This holder carries four suction cups in a row under a vacuum gripper's flat beam. Measured from the first cup's axis, the cups stand at 0, 54, 108 and 162 mm, each below an air outlet, and the beam has M4 threads at 27, 81 and 135 mm. Each cup has a rubber stem of 12.2 mm with a 13.4 mm bead that starts 2.5 mm above the cup's 18 mm shoulder and is 5 mm high; it is pushed in from below by hand and must be free to spring open. A 2 mm sponge gasket between holder and beam is to be squeezed to 1.3 mm. Each cup pulls down with up to 48 N, neighbouring rows are 40 mm away, and the next holder's first cup follows at 216 mm. The yearly need is 2,400.

Four seats, screw bosses and thin walls in one piece, 2,400 times a year, suit a moulding in PA6-GF30. All hollows open straight up or down, the pockets and wells with 1° of draft, so the mould needs no slides.

The strip is 194 x 25 x 8 mm. Each seat is a 12 mm hole in a 2.5 mm floor, with a 0.5 mm chamfer to lead the bead in. Above it a well of 20 x 16 mm, 5.5 mm deep, gives the 5 mm bead room to open.

Between the seats the strip is cored from below to a 3 mm deck with 2 mm side walls. Crossed ribs of 1.6 mm tie each screw's boss to the rim. The screw heads sit in 8.5 mm wells, out of the load's way.

Collars of 10 mm stand 1.3 mm above the deck. They set the gasket's squeeze at 35% and take the screws' force past the sponge.

CAD program (FreeCAD, mm):

```python
"""Long strip."""

import FreeCAD as App
import Part
from FreeCAD import Vector
from math import cos, radians, sin, tan

SPONGE_GAP = 1.3
CLEAR = {2.5: 2.9, 3: 3.4, 4: 4.5, 5: 5.5}
PITCH = 54
LONG = 4
STRIP_W, STRIP_H, STRIP_END, STRIP_DECK, STRIP_WALL, STRIP_RIB, DRAFT = 25, 8, 16, 3, 2, 1.6, 1
WELL_W, WELL_L, WELL_FLOOR, SEAT_D, HEAD_WELL_D, LATTICE_ANGLE = 20, 16, 2.5, 12, 8.5, 32
STRIP_COLLAR_D = 10


def outline(points, z, inset=0):
    """A wire at height z through convex corners (u, v, radius), drawn in by inset."""
    arcs = []
    for i, (u, v, radius) in enumerate(points):
        corner = Vector(u, v, z)
        last, following = points[i - 1], points[(i + 1) % len(points)]
        back = (Vector(last[0], last[1], z) - corner).normalize()
        ahead = (Vector(following[0], following[1], z) - corner).normalize()
        middle = (back + ahead).normalize()
        half = back.getAngle(ahead) / 2
        centre = corner + middle * (radius / sin(half))
        setback = radius / tan(half)
        arc = [corner + back * setback, centre - middle * radius, corner + ahead * setback]
        arcs.append([centre + (p - centre) * ((radius - inset) / radius) for p in arc])
    edges = []
    for arc, following in zip(arcs, arcs[1:] + arcs[:1]):
        edges.append(Part.Arc(*arc).toShape())
        edges.append(Part.LineSegment(arc[2], following[0]).toShape())
    return Part.Wire(edges)


def both_sides(half):
    return half + [(-p[0], *p[1:]) for p in reversed(half)]


def rounded(width, length, radius, y):
    """Corners of a rounded rectangle centred on (0, y)."""
    return both_sides([(width / 2, y - length / 2, radius), (width / 2, y + length / 2, radius)])


def drafted(points, z, height):
    """A solid from z, up or down by height, narrowing by the draft."""
    inset = abs(height) * tan(radians(DRAFT))
    return Part.makeLoft([outline(points, z), outline(points, z + height, inset)], True, True)


def drafted_round(diameter, height, base):
    radius = diameter / 2
    return Part.makeCone(radius, radius - height * tan(radians(DRAFT)), height, base)


def at_z(points, z):
    return [Vector(x, y, z) for x, y in points]


def strip_plan(cups):
    return both_sides([(STRIP_W / 2, -STRIP_END, 3), (STRIP_W / 2, (cups - 1) * PITCH + STRIP_END, 3)])


def strip_places(cups):
    """A strip's cup seats, and the screws between them."""
    return [(0, k * PITCH) for k in range(cups)], [(0, (k + 0.5) * PITCH) for k in range(cups - 1)]


cups = LONG

seats, screws = strip_places(cups)
rim, boss, reach = STRIP_W / 2 - STRIP_WALL, HEAD_WELL_D / 2 + STRIP_RIB, (PITCH - WELL_L) / 2 - STRIP_WALL
slope, rib = tan(radians(LATTICE_ANGLE)), STRIP_RIB / 2 / cos(radians(LATTICE_ANGLE))
beyond = (STRIP_END + WELL_L / 2) / 2
end_pocket = both_sides([(y * slope - rib, y, 1) for y in (boss, reach)])
side_pocket = [(x, s * (x - rib) / slope, 0.6) for x, s in ((boss, -1), (rim, -1), (rim, 1), (boss, 1))]

strip = drafted(strip_plan(cups), 0, -STRIP_H)

# Cored from below; crossed ribs tie each screw's boss to the rim
core = STRIP_H - STRIP_DECK
pockets = [drafted_round(HEAD_WELL_D, core, p) for p in at_z(screws, -STRIP_H)]
for x, y in screws:
    for pocket in (end_pocket, side_pocket):
        for s in (1, -1):
            pockets.append(drafted([(x + s * u, y + s * v, r) for u, v, r in pocket], -STRIP_H, core))
for y in (-beyond, seats[-1][1] + beyond):
    pockets.append(drafted(rounded(2 * rim, STRIP_END - WELL_L / 2 - 2 * STRIP_WALL, 1, y), -STRIP_H, core))
strip = strip.cut(pockets)

# The cup's bead springs open in a well above its seat
strip = strip.cut([drafted(rounded(WELL_W, WELL_L, 2.5, y), 0, -(STRIP_H - WELL_FLOOR)) for x, y in seats])
strip = strip.cut([Part.makeCylinder(SEAT_D / 2, STRIP_H, p) for p in at_z(seats, -STRIP_H)])
strip = strip.cut([Part.makeCone(SEAT_D / 2 + 0.5, SEAT_D / 2, 0.5, p) for p in at_z(seats, -STRIP_H)])

# Collars take the screws' force past the gasket
strip = strip.multiFuse([drafted_round(STRIP_COLLAR_D, SPONGE_GAP, p) for p in at_z(screws, 0)])
strip = strip.cut([Part.makeCylinder(CLEAR[4] / 2, STRIP_H + SPONGE_GAP, p) for p in at_z(screws, -STRIP_H)])

result = strip.removeSplitter()
Part.show(result)
```
